Between a rover's stub axle and its removable wheel sits this part, which carries 66 N of wheel load and up to 6 N m of drive torque. Measured outward from the outer wheel bearing's face, the 8 mm axle ends at 35.5 mm and has a 2.5 mm cross hole at 31.5 mm for a hardened pin 22 mm long. The bearing's inner ring is 10.6 mm outside, and nothing else of the bearing may be touched. The rim has a 23.1 mm hexagonal socket from 29 to 34 mm with 3.2 mm corner radii, then a 16.2 mm hole to its outer face at 37 mm, where a 3 mm washer and an 8 mm high M16 x 1 nut go on. Dust is constant. Eight are made yearly.

Torque enters through the cross pin and leaves through the hexagon. At the 8 mm axle the pin sees 6 / 0.008 = 750 N on each side, or 153 MPa in shear, which hardened steel carries.

The hexagon is 8 mm long, of which 5 mm enters the socket. The pin lies in the middle of those 5 mm, so the mounted rim keeps it from working out. Turning the corners to 25 mm clears the socket's radii.

The inner end narrows to 10.6 mm, so it presses only on the bearing's inner ring, and widens by a cone to 16 mm. The threaded nose ends at 49 mm, 1 mm past the nut. Beyond the axle it is bored to 10 mm, since the thread needs no solid core.

I turn it from 7075-T6, chosen for the fine thread that is undone at every wheel change, then mill the flats and drill the pin hole.

CAD program (build123d, mm):

```python
"""Wheel hub."""

from build123d import *

TRACK = 320
LEAD_IN = 0.3
BEARING_688 = (8, 16, 5, 10.6)
FACE_Z = 11
HEX_AF, HEX_ROUND, HEX_L = 23, 25, 8
SOCKET_DEPTH = 5
HUB_D, HUB_NOSE, HUB_NOSE_BORE = 16, 15, 10
HUB_PIN = (2.5, 22)  # the rim's socket keeps it in
KINGPIN_Y = TRACK / 2 - 52
KNUCKLE_L = 34
HUB_HEX_Z = TRACK / 2 + FACE_Z + SOCKET_DEPTH - HEX_L - KINGPIN_Y - KNUCKLE_L
HUB_PIN_Z = HUB_HEX_Z + HEX_L - SOCKET_DEPTH / 2
UP = (Align.CENTER, Align.CENTER, Align.MIN)
DOWN = (Align.CENTER, Align.CENTER, Align.MAX)


def turned(*points):
    """Revolves an outline of (radius, z) about Z."""
    with BuildSketch(Plane.XZ) as outline:
        Polygon(*points, align=None)
    revolve(outline.sketch, Axis.Z)


def step(d, z0, z1, mode=Mode.ADD):
    """A diameter between two heights."""
    with Locations((0, 0, min(z0, z1))):
        Cylinder(d / 2, abs(z1 - z0), align=UP, mode=mode)


def hole(d, depth, lead=LEAD_IN):
    """A hole down from each location, with a lead-in chamfer."""
    Cylinder(d / 2, depth, align=DOWN, mode=Mode.SUBTRACT)
    if lead:
        Cone(d / 2, d / 2 + lead, lead, align=DOWN, mode=Mode.SUBTRACT)


def facing(origin, way):
    return Plane(origin, z_dir=way).location


def circle_at(part, d, z):
    """The round edges of one diameter at one height."""
    return [e for e in part.edges().filter_by(GeomType.CIRCLE) if abs(e.radius - d / 2) < 1e-4 and abs(e.arc_center.Z - z) < 1e-4]


top = HUB_HEX_Z + HEX_L + HUB_NOSE
with BuildPart() as hub:
    step(HEX_ROUND, HUB_HEX_Z, HUB_HEX_Z + HEX_L)
    chamfer(circle_at(hub, HEX_ROUND, HUB_HEX_Z + HEX_L), 0.8)
    with BuildSketch():
        RegularPolygon(HEX_AF / 2, 6, major_radius=False)
    extrude(amount=top, mode=Mode.INTERSECT)
    turned((0, 0), (BEARING_688[3] / 2, 0), (BEARING_688[3] / 2, 0.5), (HUB_D / 2, 3), (HUB_D / 2, top - 0.7), (HUB_D / 2 - 0.7, top), (0, top))
    with Locations((0, 0, top)):
        hole(HUB_NOSE_BORE, HUB_NOSE - 2, 0.5)
    with Locations(Rot(180, 0, 0)):
        hole(BEARING_688[0], top)
    with Locations(facing((0, HEX_AF / 2, HUB_PIN_Z), (0, 1, 0))):
        hole(HUB_PIN[0], HEX_AF)

result = hub.part
```
